Upper housing of a battery pool cleaner, 50,000 a year. Lifted by its handle, full of water: 100 N, up and back at 45°. Chlorinated water, sun; a pump's suction inside. Datum: floor under the centre, x to the nose.

- Tray rim, z 46: 370 x 284, corners R75. A 2 mm filter flange lies on it, its edge 1.8 inside the rim's, and must be held down. The tray's sides have waists from x -41.8 to 41.8, with drain boxes in them out to y ±139.8; its ends have notches 29.4 wide, from x ±166.8 outward and down to z 33.6. Two keys, at x 112 and y ±122 to ±130.5, stand up to z 54 and stop a shell that is the wrong way round.
- Latches: pivots (±181.8, 0, 40), 3 mm pins with an O-ring 3 x 1 near one end, 104 N; the latches have slots 3.8 wide at y 0, ±7.2.
- Handle spigots, 7 x 10 long: x -52 and -82, y ±130.2, top z 93.
- Turret, z 113: foot 192 x 172, wall 2.7; fixings (58, ±57), (-58, ±54), 2.9 screws in 3.3 holes.
- Sealed pod, 96 x 122, with pumps out to x ±85, rises into the turret; fixings (±17, 76), (±20, -76), z 97.
- Floats: fixings (±124, ±45), z 82.
- Air must escape as it sinks nose down.

Everything hangs from this piece, so it is one moulding of ABS, UV-stabilised against the sun, with a 3.4 mm wall: stiff, and good for thread-forming screws.

The handle stands on two raised pads with sockets 7.4 across. Four screws share 100 N, on average 25 N each. Three lugs hang inside each end and carry the latch pin. One gives up 1.2 of its width to the O-ring's seat, so 9 mm bear: 104 / (9 x 3) = 3.9 MPa. A fence round them shuts their gap off from the suction.

Thin ribs reach down from the roof to z 48 and press the filter's flange onto the tray. They have 0.55° of draft, so that they leave the core. A low rib round the opening guides the turret on, with 0.9 of play a side; its screws, with 0.2, centre it. The fixing patterns differ front to rear and left to right, so turret and pod fit one way only.

Two 2.5 mm holes behind the tail's ridge let the air out. A skirt 79 long hangs down to z 29 on each side.

The model, in CadQuery:

```python
"""Shell."""

import math
import cadquery as cq

DRAFT = 1  # degrees, on walls along a mould's pull
RIB_DRAFT = 0.6  # on ribs, bosses and bores


def tan(degrees):
    return math.tan(math.radians(degrees))


def polar(radius, degrees):
    return radius * math.cos(math.radians(degrees)), radius * math.sin(math.radians(degrees))


def four(x, y):
    return [(x, y), (-x, y), (-x, -y), (x, -y)]


SEAM_Z = 46  # where shell and tray meet
FOOT_Z = 113  # the turret's foot
SEAM = (SEAM_Z, 185, 185, 142, 75, 1100, 480)
FOOT = (FOOT_Z, 96, 96, 86, 47, 560, 300)
SHELL_ROWS = [
    SEAM,
    (57, 184.5, 184.6, 141.6, 75, 1100, 480),
    (68, 183, 183.8, 140.8, 75, 1100, 480),
    (78, 179, 182, 139.3, 75, 1100, 470),
    (86, 171.5, 178.5, 137, 75, 1050, 460),
    (92, 160.5, 173, 133.5, 73, 1000, 440),
    (96.5, 147, 164.5, 128.5, 70, 950, 420),
    (100, 132, 151, 121, 65, 850, 390),
    (102.8, 118, 132, 110, 59, 740, 360),
    (105.5, 107, 113, 98.5, 54, 640, 330),
    (108.8, 100.5, 102, 91, 50, 580, 310),
    (FOOT_Z, 96.5, 96.5, 86.5, 47.5, 560, 300),
]
FACET_ROWS = [(50, 143.4, 1100), (63, 141.2, 1050), (77, 136.4, 880), (91, 127.4, 660), (104, 112.4, 560), (116, 94, 520)]  # the shoulders' flanks: z, half width, bow
SCOOP_ROWS = [(93, 113, 49), (103, 104.3, 48), (117, 99.5, 44), (132, 96.5, 40), (147, 93.7, 37), (160, 90.5, 35), (170, 86.7, 34), (179, 81.5, 33)]  # the hollow in the nose: x, floor, half width
RIDGE_X = -146  # the ridge across the tail
RIDGE_ROWS = [(86, 62, 29, 94, 20, 900, 300), (96, 53, 27.5, 92, 18, 900, 300), (103, 35, 24.5, 85, 15, 900, 300), (107.5, 21, 21, 74, 12, 900, 320), (110.3, 12, 16.5, 61, 8.5, 900, 380), (111.6, 5.5, 11.5, 44, 5.5, 900, 500)]
ROOT_Z = 93
HANDLE_ROWS = [
    (136.4, ROOT_Z, 0, 11, -39, -95),
    (134, 109, 11, 10.6, -56, -108),
    (129, 125.5, 20, 10.2, -74, -121.5),
    (121.3, 142, 29, 9.8, -92, -135),
    (111.3, 158, 37, 9.4, -109.5, -148.5),
    (98.5, 171.5, 50, 9, -124.5, -160),
    (82.5, 180, 72, 8.6, -134.5, -167.5),
    (62, 183.2, 85, 8.4, -138, -170.5),
    (32, 184.6, 88, 8.4, -139.5, -171.5),
    (0, 185, 90, 8.4, -140, -172),
]
PILOT = {2.2: 1.7, 2.9: 2.3, 3.5: 2.8}  # cored holes for thread-forming screws
CLEAR = {2.2: 2.5, 2.9: 3.3, 3.5: 3.9}
BOSS = {2.2: 5.2, 2.9: 6.6, 3.5: 7.4}
WALL = 3.4  # of shell and tray
SKIRT_HALF, SKIRT_Z, SKIRT_Y = 39.5, 29, 143.8
LIP, FLANGE_T = 1.5, 2  # the shell's outer lip, and the filter's flange behind it
ROOT_SPOTS = [(x, side * 130.2) for x in (-52, -82) for side in (1, -1)]  # the handle's spigots
SPIGOT_D, SPIGOT_L = 7, 10
RIM_RIBS_X, RIM_RIBS_Y = (-112, -22, 22, 70), (-60, -28, 28, 60)  # press the filter down
FLOAT_X, FLOAT_PITCH, FLOAT_Z, FLOAT_SEAT_Z = 124, 90, (65, 87), 82
VENTS, VENT_D = [(-165.5, 25), (-165.5, -25)], 2.5  # behind the ridge: they let the air out as it sinks nose down
LATCH_AT = (181.8, 0, 40)
LATCH_W = 23
KNUCKLE_R = 5.6
LATCH_PIN_D = 3
LUG_W, LUG_R, LUG_THROAT, LUG_PLAY = 3.4, 3.4, 50, 0.3  # the throat ends so many degrees back from over the pivot
LUGS_Y = (-7.2, 0, 7.2)
BRAKE_SEAT = (4.55, 1.2)
NOTCH_X, NOTCH_W, LEDGE_Z = 166, 30, (31, 33.6)
POCKET_X = NOTCH_X + 0.8  # the back of the tray's notch, at the seam
BAND_SCREWS = [(58, 57), (-58, 54), (-58, -54), (58, -57)]  # front and rear differ, so that the band fits one way
POD = (96, 122)
POD_Z = 94
POD_MOUNTS = [(17, 76), (-17, 76), (-20, -76), (20, -76)]  # left and right differ, so that the pod fits one way
POD_FLANGE_T = 3
SUMP = (98.4, 87.4)


def plan(z, nose, tail, b, r, side, end):
    """A level outline: two bowed sides and two bowed ends, joined by round corners."""
    a = (nose + tail) / 2
    side_centre, end_centre = cq.Vector(0, b - side, 0), cq.Vector(a - end, 0, 0)
    apart = end_centre - side_centre
    along = ((side - r) ** 2 - (end - r) ** 2 + apart.Length**2) / (2 * apart.Length)
    way = apart.normalized()
    centre = side_centre + way * along + cq.Vector(way.y, -way.x, 0) * math.sqrt((side - r) ** 2 - along**2)
    u, v = (centre - end_centre).normalized(), (centre - side_centre).normalized()
    p, m, q = (four(*(centre + w * r).toTuple()[:2]) for w in (u, (u + v).normalized(), v))
    return (
        cq.Workplane("XY", origin=(nose - a, 0, z))
        .moveTo(*p[3])
        .threePointArc((a, 0), p[0])
        .threePointArc(m[0], q[0])
        .threePointArc((0, b), q[1])
        .threePointArc(m[1], p[1])
        .threePointArc((-a, 0), p[2])
        .threePointArc(m[2], q[2])
        .threePointArc((0, -b), q[3])
        .threePointArc(m[3], p[3])
        .close()
    )


def inset(row, by, z=None):
    return (row[0] if z is None else z, *(size - by for size in row[1:]))


def inward(rows, wall):
    """The rows of the surface that lies one wall inside."""
    out = []
    for k, row in enumerate(rows):
        before, after = rows[max(k - 1, 0)], rows[min(k + 1, len(rows) - 1)]
        lean = math.atan2((sum(before[1:4]) - sum(after[1:4])) / 3, after[0] - before[0])
        out.append(inset(row, wall * math.cos(lean), row[0] - wall * math.sin(lean)))
    return out


def loft(wires, ruled=False):
    return cq.Workplane(obj=cq.Solid.makeLoft(wires, ruled))


def hull(rows, ruled=False):
    return loft([plan(*row).val() for row in rows], ruled)


def arc_middle(start, end, heading):
    """The middle of the arc that leaves start at a heading in degrees and runs to end."""
    dx, dy = end[0] - start[0], end[1] - start[1]
    turn = (math.degrees(math.atan2(dy, dx)) - heading) / 2
    x, y = polar(math.hypot(dx, dy) / 2 / math.cos(math.radians(turn)), heading + turn)
    return start[0] + x, start[1] + y


def facets(wall=0):
    """All that lies between the two flanks."""
    levels = []
    for z, half, bow in FACET_ROWS:
        y, reach = half - 0.82 * wall, 200
        sag = bow - math.sqrt(bow**2 - reach**2)
        levels.append(
            cq.Workplane("XY", origin=(0, 0, z - 0.57 * wall))
            .moveTo(reach, y - sag)
            .threePointArc((0, y), (-reach, y - sag))
            .lineTo(-reach, sag - y)
            .threePointArc((0, -y), (reach, sag - y))
            .close()
            .val()
        )
    low = FACET_ROWS[0][0] - 0.57 * wall
    base = cq.Workplane("XY").box(420, 320, 60, centered=(True, True, False)).translate((0, 0, low - 60))
    return loft(levels).union(base)


def scoop(rows, flare, rise, wall=0):
    """A shallow trough along x, whose banks rise by `rise` over `flare`."""
    sections = []
    for x, floor, half in rows:
        z = floor - wall
        bank_y, bank_z = arc_middle((half, z), (half + flare, z + rise), 0)
        sections.append(
            cq.Workplane("YZ", origin=(x, 0, 0))
            .moveTo(-half, z)
            .lineTo(half, z)
            .threePointArc((bank_y, bank_z), (half + flare, z + rise))
            .lineTo(-half - flare, z + rise)
            .threePointArc((-bank_y, bank_z), (-half, z))
            .close()
            .val()
        )
    return loft(sections)


def shell_form(wall=0):
    """The shell's outer body, or with `wall` the room in it."""
    rows = inward(SHELL_ROWS, wall)
    if wall:
        rows[0] = inset(SEAM, wall, SEAM_Z - 1)
        rows[-1] = inset(SHELL_ROWS[-1], 0.35 * wall, FOOT_Z - wall)
    return (
        hull(rows)
        .intersect(facets(wall))
        .cut(scoop(SCOOP_ROWS, 24, 12, wall))
        .union(hull(inward(RIDGE_ROWS, wall)).translate((RIDGE_X, 0, 0)))
    )


def turned(*profile):
    """A body of revolution about z from corners (radius, z)."""
    return cq.Workplane("XZ").polyline(profile).close().revolve(360, (0, 0, 0), (0, 1, 0))


def post(d, z0, z1, draft=RIB_DRAFT):
    """A round post or hole, d across at z0, that narrows toward z1."""
    return turned((0, z0), (d / 2, z0), (d / 2 - abs(z1 - z0) * tan(draft), z1), (0, z1))


def pilot(screw, z0, z1):
    """The cored hole for a thread-forming screw that enters at z0, with its lead-in."""
    r, way = PILOT[screw] / 2, math.copysign(1, z1 - z0)
    return turned((0, z0), (screw / 2 + 0.1, z0), (r, z0 + 0.5 * way), (r - abs(z1 - z0) * tan(0.5), z1), (0, z1))


def block(length, width, r, z0, z1, draft=DRAFT):
    """A block with round corners that narrows from z0 toward z1."""
    less = abs(z1 - z0) * tan(draft)
    levels = []
    for z, by in ((z0, 0), (z1, less)):
        level = cq.Sketch().rect(length - 2 * by, width - 2 * by)
        if r:
            level = level.vertices().fillet(r - by)
        levels.append(level.moved(cq.Location(cq.Vector(0, 0, z))))
    return cq.Workplane("XY").placeSketch(*levels).loft(ruled=True)


def across(width, *profile):
    """A side profile of corners (x, z), drawn out evenly along y."""
    return cq.Workplane("XZ").polyline(profile).close().extrude(width / 2, both=True)


def rod(d, y0, y1):
    """A cylinder along y."""
    return cq.Workplane("XZ", origin=(0, y0, 0)).circle(d / 2).extrude(y0 - y1)


def copies(shape, points):
    """The shape, set at each of the points (x, y)."""
    placed = [shape.val().translate(cq.Vector(x, y, 0)) for x, y in points]
    return cq.Workplane("XY").union(shape.newObject(placed))


def both_ends(shape):
    return shape.union(shape.rotate((0, 0, 0), (0, 0, 1), 180))


def both_sides(shape):
    return shape.mirror("XZ", union=True)


def root_pad(wall=0):
    """The raised pad under the handle's left root; its front runs on in the line of the handle."""
    y, _, _, _, front, rear = HANDLE_ROWS[0]
    levels = []
    for z, nose, tail, out, toe in ((56, front + 36, rear - 2.5, y + 2.2, 1.4), (ROOT_Z - wall, front + 0.5 + wall, rear - 0.5, y + 0.2, 0)):
        level = cq.Wire.makePolygon(
            [
                cq.Vector(nose - 1.4 * wall, 112 + wall, z),
                cq.Vector(nose - 1.4 * wall, out + toe - wall, z),
                cq.Vector(tail + wall, out - toe - wall, z),
                cq.Vector(tail + wall, 112 + wall, z),
            ],
            close=True,
        )
        outer = [v for v in level.Vertices() if v.Y > 120]
        levels.append(level.fillet2D(3.2 - 0.7 * wall, outer))
    return loft(levels, ruled=True)


def skirt_outline():
    half, low = SKIRT_HALF, SKIRT_Z
    outline = (
        cq.Workplane("XZ")
        .moveTo(2 - half, low + 4)
        .lineTo(-half, SEAM_Z)
        .lineTo(0.5 - half, 66)
        .lineTo(half - 0.5, 66)
        .lineTo(half, SEAM_Z)
        .lineTo(half - 2, low + 4)
        .threePointArc((0, low), (2 - half, low + 4))
        .close()
        .val()
    )
    return outline.fillet2D(8, [v for v in outline.Vertices() if v.Z < low + 5])


def skirt():
    foot, top = (SKIRT_Y, SKIRT_Z - 1), (139.9, 65)
    tab = (
        cq.Workplane("YZ")
        .moveTo(*top)
        .lineTo(139.9, 49)
        .lineTo(140.7, 49)
        .lineTo(SKIRT_Y - 2.8, SKIRT_Z - 1)
        .lineTo(*foot)
        .threePointArc(arc_middle(foot, top, 90 + DRAFT), top)
        .close()
        .extrude(50, both=True)
    )
    return tab.intersect(cq.Workplane("XZ").add(skirt_outline()).toPending().extrude(-150))


def over_pivot(radius, back):
    """A point (x, z) of the knuckle or the lug, so many degrees back from straight over the latch's pivot."""
    return polar(radius, 90 + back)


def lug_throat(width):
    """About the pivot: the knuckle's skin swings through it, and its end is the stop of the open latch."""
    return rod(2 * KNUCKLE_R + 0.6, -width / 2, width / 2).intersect(
        across(width, (0, 0), over_pivot(12, LUG_THROAT), (12, 12), (12, -12), (0, -12))
    )


def lug_profile(width):
    """Its back stands in the tray's notch, and keeps the tray from sliding against the latch."""
    x, _, z = LATCH_AT
    back, wall, rim_z = POCKET_X + LUG_PLAY, SEAM[1] - 1, SEAM_Z + FLANGE_T
    return (
        across(width, (back, rim_z), (back + 0.1, z - 2.4), (back + 1.6, z - 4.6), (x, z - LUG_R), (x, SEAM_Z), (wall, SEAM_Z), (wall, 52), (190, 60), (190, FOOT_Z), (NOTCH_X, FOOT_Z), (NOTCH_X, rim_z))
        .cut(lug_throat(width).translate(LATCH_AT))
        .union(rod(2 * LUG_R, -width / 2, width / 2).translate(LATCH_AT))
    )


def lug_bore(reach=LATCH_W / 2):
    """About the pivot: for the pin, with a seat for the O-ring in the last lug."""
    return rod(LATCH_PIN_D + 0.2, -reach, reach).union(rod(BRAKE_SEAT[0], -reach, LUGS_Y[0] - LUG_W / 2 + BRAKE_SEAT[1]))


def latch_lugs(top):
    """They hang inside the nose and reach forward under the rim, into the latch's knuckle."""
    root = LUG_W + 2 * (FOOT_Z - LATCH_AT[2]) * tan(0.55)
    lug = (
        lug_profile(LUG_W + 2)
        .intersect(block(420, root, 0, FOOT_Z, LEDGE_Z[1], 0.55))
        .intersect(block(420, 20, 0, 0, top, 0))
    )
    return copies(lug, [(0, y) for y in LUGS_Y]).cut(lug_bore().translate(LATCH_AT))


def lug_fence():
    """It stands round the lugs on the filter's flange, over the rim of the tray's notch, and shuts them off from the suction."""
    rim_z = SEAM_Z + FLANGE_T
    outside = block(40, NOTCH_W + 4.8, 4, FOOT_Z, rim_z, 0.55).translate((NOTCH_X + 18.4, 0, 0))
    inside = block(40, NOTCH_W, 2, rim_z, FOOT_Z, 0.55).translate((NOTCH_X + 20.7, 0, 0))
    return outside.cut(inside)


def shell_opening():
    """Where the pod and its guards rise into the turret."""
    return (
        block(POD[0] + 3, POD[1] + 8, 4, FOOT_Z + 3, FOOT_Z - WALL - 0.5, 0)
        .union(block(200, 98, 0, FOOT_Z + 3, FOOT_Z - WALL - 0.5, 0))
        .intersect(plan(*inset(FOOT, 6, FOOT_Z - 5)).extrude(10))
    )


def shell_core():
    """The shell's middle surface, to which ribs and bosses reach."""
    return shell_form(WALL / 2).union(both_sides(root_pad(WALL / 2)))


def make_shell():
    rim_z = SEAM_Z + FLANGE_T
    floats = four(FLOAT_X, FLOAT_PITCH / 2)
    room = shell_form(WALL).union(both_sides(root_pad(WALL)))
    ribs = (
        copies(block(2.4, 30, 0, 100, rim_z, 0.55), [(x, side * 141) for x in RIM_RIBS_X for side in (1, -1)])
        .union(copies(block(38, 2.6, 0, FOOT_Z, rim_z, 0.55), [(end * 184, y) for y in RIM_RIBS_Y for end in (1, -1)]))
        # press the filter's flange down in the nose's corners
        .union(copies(block(2.4, 52, 0, 104, rim_z, 0.55), [(SUMP[0] + 4, SUMP[1] + 29), (SUMP[0] + 4, -SUMP[1] - 29)]))
        .union(both_ends(lug_fence()))
        .union(copies(post(BOSS[3.5], 110, FLOAT_SEAT_Z), floats))
        .union(copies(block(20, 2, 0, 110, FLOAT_Z[1], RIB_DRAFT), floats))
        .union(copies(post(SPIGOT_D + 4.6, ROOT_Z, ROOT_Z - SPIGOT_L - 2.7), ROOT_SPOTS))
        .union(both_ends(latch_lugs(FOOT_Z - 2)))
        .intersect(shell_core())
    )
    shell = (
        shell_form()
        .union(both_sides(root_pad()))
        .cut(room)
        .union(ribs)
        .union(both_sides(skirt()))
        .cut(hull([inset(SEAM, LIP - 0.05, SEAM_Z - 1), inset(SEAM, LIP + 0.05, rim_z)], ruled=True))
        .union(both_ends(latch_lugs(51)))
        .union(hull([inset(FOOT, 3.5, FOOT_Z - 0.5), inset(FOOT, 4, FOOT_Z + 1.4)], ruled=True))  # guides the turret on
        .cut(hull([inset(FOOT, 6.3, FOOT_Z), inset(FOOT, 5.8, FOOT_Z + 2)], ruled=True))
        .cut(shell_opening())
        .union(copies(post(BOSS[2.9], FOOT_Z - 1, FOOT_Z - 13.3), BAND_SCREWS))
        .cut(copies(pilot(2.9, FOOT_Z, FOOT_Z - 11.5), BAND_SCREWS))
        .cut(copies(post(VENT_D, FOOT_Z, 98, 0), VENTS))
        .union(copies(post(BOSS[3.5], FOOT_Z - 1, POD_Z + POD_FLANGE_T), POD_MOUNTS))
        .cut(copies(pilot(3.5, POD_Z + POD_FLANGE_T, FOOT_Z - 2.5), POD_MOUNTS))
    )
    for x, y in floats:
        shell = shell.cut(pilot(3.5, FLOAT_SEAT_Z, 95.6 if x > 0 else 103.6).translate((x, y, 0)))
    return (
        shell
        .cut(copies(post(SPIGOT_D + 0.4, ROOT_Z + 1, ROOT_Z - SPIGOT_L - 0.2), ROOT_SPOTS))
        .cut(copies(post(CLEAR[3.5], ROOT_Z, ROOT_Z - SPIGOT_L - 2.7, 0), ROOT_SPOTS))
    )


result = make_shell()
```
